Inside the cloth frame of an inflatable drone lies one airtight bladder with four legs. This is the wall of one leg. Datum: the crossing of the legs' axes, x outward, z up.

- The cloth round it leaves a bore of 24.4 mm radius and carries the pressure of 1.5 bar.
- Motor mount and wires take up the top of the bore, down to 16.7 mm above the axis.
- The leg ends at x = 315, where a separate end piece is joined inside it.
- It joins its neighbours in upright planes through the datum, 54° to the right of x and 48° to the left.
- All joints must be airtight and survive repeated emptying and wrapping.
- The empty bladder is drawn in through an 88 x 17 mm opening.
- Needed: 150 a year.

Since the cloth carries the load, this wall only has to hold air and fold small. Alone it would see 0.15 × 24.4 / 0.1 = 37 MPa, near the strength of polyurethane film, so it must reach the cloth before it is fully stressed. I use 0.1 mm weldable polyurethane on a fine stretch knit, shaped to the full 24.4 mm radius.

The top is flat at 16.7 mm, about 31 mm wide, with 5 mm shoulders, so the film isn't creased by what lies above it.

One flat panel is cut by laser and closed along the underside with an 8 mm weld lap. One flank curls 0.1 mm tighter, so that it tucks inside the other. A second allowance on the left mitre, 8 mm along the leg and so 6 mm across the seam, goes inside the neighbouring leg; the right mitre is cut to the line. Each joint then needs an allowance on one side only.

CAD program (build123d, mm):

```python
"""Front left bladder panel."""

import math
from build123d import *

DOWN = (Align.CENTER, Align.CENTER, Align.MAX)
TUBE_R = 25
FRONT_ANGLE, REAR_ANGLE = -36, 60
FRONT_REACH, REAR_REACH = 280, 360
BUMPER = 42  # tube beyond the motor
ARMS = {  # heading, reach, heading of the propeller, spin (1 is anticlockwise from above)
    "front right": (180 - FRONT_ANGLE, FRONT_REACH, 126, -1),
    "front left": (FRONT_ANGLE, FRONT_REACH, 58, 1),
    "rear left": (REAR_ANGLE, REAR_REACH, 150, -1),
    "rear right": (180 - REAR_ANGLE, REAR_REACH, 30, 1),
}
CLOTH = 0.3  # polyester sailcloth
LINING_R = TUBE_R - CLOTH
FILM, WELD_LAP = 0.1, 8  # the bladder is weldable polyurethane film on a fine stretch knit
TUCK = 0.1
BLADDER_R = LINING_R - CLOTH
BLADDER_EDGE, BLADDER_SHORT = 5, 7
SADDLE_Z = 18
FOAM = 1  # between the motor mount and the bladder
BLADDER_TOP = SADDLE_Z - CLOTH - FOAM  # the flat that motor mount and wires press in runs the whole length
VALVE_ARM = "rear right"
VALVE_AT = 150
VALVE_HOLE = 8.5
VALVE_DROOP = 15


def tan(degrees):
    return math.tan(math.radians(degrees))


def polar(r, degrees):
    return r * math.cos(math.radians(degrees)), r * math.sin(math.radians(degrees))


def mitres(arm):
    """Half the angles to the neighbours on the arm's right and left."""
    turns = sorted((other[0] - ARMS[arm][0]) % 360 for other in ARMS.values())
    return (turns[-1] - 360) / 2, turns[1] / 2


def bladder_length(reach):
    return reach + BUMPER - BLADDER_SHORT


VALVE_SEAT = Pos(VALVE_AT, 0) * Rot(VALVE_DROOP - 90, 0, 0)  # in its arm's coordinates; the stem points to -z
arm = "front left"

length, (right, left) = bladder_length(ARMS[arm][1]), mitres(arm)
turn = math.degrees(math.acos((BLADDER_TOP - BLADDER_EDGE) / (BLADDER_R - BLADDER_EDGE)))
flat = polar(BLADDER_R - BLADDER_EDGE, turn)[1]
with BuildPart() as panel:
    with BuildSketch(Plane.YZ.offset(-WELD_LAP)):
        with BuildLine():
            Line((-flat, BLADDER_TOP), (flat, BLADDER_TOP))
            Line((-flat, BLADDER_TOP - FILM), (flat, BLADDER_TOP - FILM))
            for s, radius, lap in ((1, BLADDER_R, 0), (-1, BLADDER_R - TUCK, math.degrees(WELD_LAP / BLADDER_R))):
                ends = []
                for inset in (0, FILM):
                    shoulder = JernArc((s * flat, BLADDER_TOP - inset), (s, 0), BLADDER_EDGE - inset, -s * turn)
                    ends.append(JernArc(shoulder @ 1, shoulder % 1, radius - inset, -s * (180 - turn + lap)) @ 1)
                Line(*ends)
        make_face()
    extrude(amount=length + WELD_LAP, dir=(1, 0, 0))
    with BuildSketch():
        Polygon((-WELD_LAP, 0), (0, 0), (-TUBE_R / tan(right), -TUBE_R), (length, -TUBE_R), (length, TUBE_R), (TUBE_R / tan(left) - WELD_LAP, TUBE_R), align=None)
    extrude(amount=TUBE_R, both=True, mode=Mode.INTERSECT)
    if arm == VALVE_ARM:
        with Locations(VALVE_SEAT):
            Cylinder(VALVE_HOLE / 2, 2 * TUBE_R, align=DOWN, mode=Mode.SUBTRACT)

result = panel.part
```
